Fitters screw hoses into two round brass water fittings on the side of a power supply, with up to 8 N m on one at a time. Behind each fitting is a thin copper tube that must not take this torque. Something has to carry it to the floor.

Origin: floor surface, midway between the fittings, level with their outer ends; y runs into the case.

- Fittings: 13 mm diameter, 28 mm long, axes along y at x = ±15, height 25.
- The tubes enter the fittings' inner ends and are torch-brazed there with silver alloy.
- Floor: two M4 studs at x = ±32, y = 36, standing 8 mm high.
- The side wall's bottom flange reaches y = 22.
- The tube crosses behind at y = 55 and beyond, 20 mm above the floor.
- Damp is possible; the water itself stays inside the fittings.
- 400 a year.

The fittings are round, so nothing can grip them by flats. They are brazed into the bracket at the same time as the tubes. That points to brass: C260 takes the same silver alloy and also bends cold.

It is a 2 mm angle, laser-cut and bent, 80 mm wide, with a 38 mm upright and a 22 mm foot. The upright stands at y = 24, 2 mm clear of the wall's flange. Its 13.2 mm holes leave 0.1 mm a side for the braze to fill.

The torque acts in the plane of the upright, where the sheet is stiff. It reaches the floor as a pair of forces at the studs: 8 / 0.064 = 125 N, one up and one down. The foot bends between stud and upright, and brazing has softened it; I estimate about 62 MPa there, still to be tested. The studs sit 12 mm behind the upright's outer face, so an M4 nut clears the 2 mm inside radius.

The part in build123d (millimetres):

```python
"""Port bracket. y = 0 is the upright's outer face, which is y = 24 in the brief; x and z start where the brief's do."""

from build123d import *

LID_T = 2
PORTS = (196, 226)
PORT_Z = 27
BRACKET_AT, BRACKET_W, BRACKET_H, BRACKET_FOOT = (sum(PORTS) / 2, -234), 80, 38, 22
BRACKET_HOLES, BRACKET_BORE, BRACKET_R, FOOT_T, M4_CLEAR = [(x, 12) for x in (-32, 32)], 13.2, 2, 2, 4.5

with BuildPart() as part:
    with BuildSketch(Plane.YZ) as section:
        Rectangle(BRACKET_FOOT, FOOT_T, align=Align.MIN)
        Rectangle(FOOT_T, BRACKET_H, align=Align.MIN)
        fillet(section.vertices().sort_by_distance((FOOT_T, FOOT_T))[0], BRACKET_R)
        fillet(section.vertices().sort_by_distance((0, 0))[0], BRACKET_R + FOOT_T)
    extrude(amount=BRACKET_W / 2, both=True)
    with Locations(BRACKET_HOLES):
        Hole(M4_CLEAR / 2)
    with Locations(Plane.XZ), Locations([(x - BRACKET_AT[0], PORT_Z - LID_T) for x in PORTS]):
        Hole(BRACKET_BORE / 2)

result = part.part
```
